Two scrubbing discs throw water outward under a floor robot. A flexible wall round both has to keep it in.

- It fits the outside of a metal rim: two half-rounds of 111 mm radius, their centres 205 mm apart, joined by straights. The rim's lower edge is 40 mm above the floor with new brushes, its upper edge 62 mm.
- Six M4 screws at 51 mm height hold it under a clamping strap 14 mm tall: one at the middle of each half-round, and two on each straight, 68 mm either side of its middle.
- The rim sinks up to 30 mm as bristles wear and flex, and lifts 50 mm for travel. The wall must not hold it up.
- Water and neutral detergent.
- 200 a year.

The wall has to reach nearly to the floor, yet give way when the rim sinks 30 mm. EPDM sheet 1.5 mm thick does both and stands water and detergent. It is cut flat and laid round the rim, with one open joint on a straight, so no rubber mould is needed.

It is 55 mm tall and ends 4 mm above the floor with new brushes. When the rim is fully down, 26 mm has to fold away. A closed hoop would resist that, because its lower edge would have to stretch to move outward. So 22 slits, 1 mm wide and 30 mm high, part the lower edge into flaps about 50 mm wide, each of which bends on its own.

The slits end 6 mm below the rim, which leaves an unbroken band there. Six 4.5 mm holes take the M4 screws, and the strap presses the rubber between them.

CAD program (CadQuery, mm):

```python
"""Splash skirt."""

from math import hypot
import cadquery as cq

SIDES = (-1, 1)
CLEAR = {3: 3.4, 4: 4.5, 5: 5.5, 6: 6.6, 8: 9, 10: 11}  # clearance holes, ISO 273
PLATE = 3
BRUSH_STAGGER = 33
BRUSH_Y = 97
BRUSH_SPAN = 2 * hypot(BRUSH_STAGGER, BRUSH_Y)
PAN_Z = 65
PAN_R = 115
RIM_R = 111
RIM_H = 22
SPLASH_Z, SPLASH_T, SPLASH_SLIT, SPLASH_SLITS = 4, 1.5, (1, 30), 7  # slit into flaps, which bend outward as the brushes wear

RIM_SCREW_Z = PAN_Z - PLATE - RIM_H / 2


def stadium(r, zs):
    return (
        cq.Workplane("XY", origin=(0, 0, zs[0]))
        .slot2D(BRUSH_SPAN + 2 * r, 2 * r)
        .extrude(zs[1] - zs[0])
    )


def hoop(r, t, zs):
    gap = (
        cq.Workplane("XY", origin=(0, 0, zs[0]))
        .box(0.5, PAN_R + 5, zs[1] - zs[0], centered=(True, False, False))
    )
    side_screws = (
        cq.Workplane("XZ", origin=(0, 0, RIM_SCREW_Z))
        .pushPoints([(k * BRUSH_SPAN / 3, 0) for k in SIDES])
        .circle(CLEAR[4] / 2)
        .extrude(RIM_R + 6, both=True)
    )
    end_screws = (
        cq.Workplane("YZ", origin=(0, 0, RIM_SCREW_Z))
        .circle(CLEAR[4] / 2)
        .extrude(BRUSH_SPAN / 2 + RIM_R + 6, both=True)
    )
    return stadium(r + t, zs).cut(stadium(r, zs)).cut(gap).cut(side_screws).cut(end_screws)


width, height = SPLASH_SLIT
part = hoop(RIM_R, SPLASH_T, (SPLASH_Z, PAN_Z - PLATE - 3))

# slits in the straight sides
part = part.cut(
    cq.Workplane("XY", origin=(0, 0, SPLASH_Z))
    .rarray(BRUSH_SPAN / 4, 2 * RIM_R, 4, 2)
    .rect(width, 4 * SPLASH_T)
    .extrude(height, both=True)
)

# slits in the round ends
pitch = 180 / SPLASH_SLITS
for s in SIDES:
    part = part.cut(
        cq.Workplane("XY", origin=(s * BRUSH_SPAN / 2, 0, SPLASH_Z))
        .polarArray(RIM_R, pitch / 2 - s * 90, 180 - pitch, SPLASH_SLITS)
        .rect(4 * SPLASH_T, width)
        .extrude(height, both=True)
    )

result = part
```
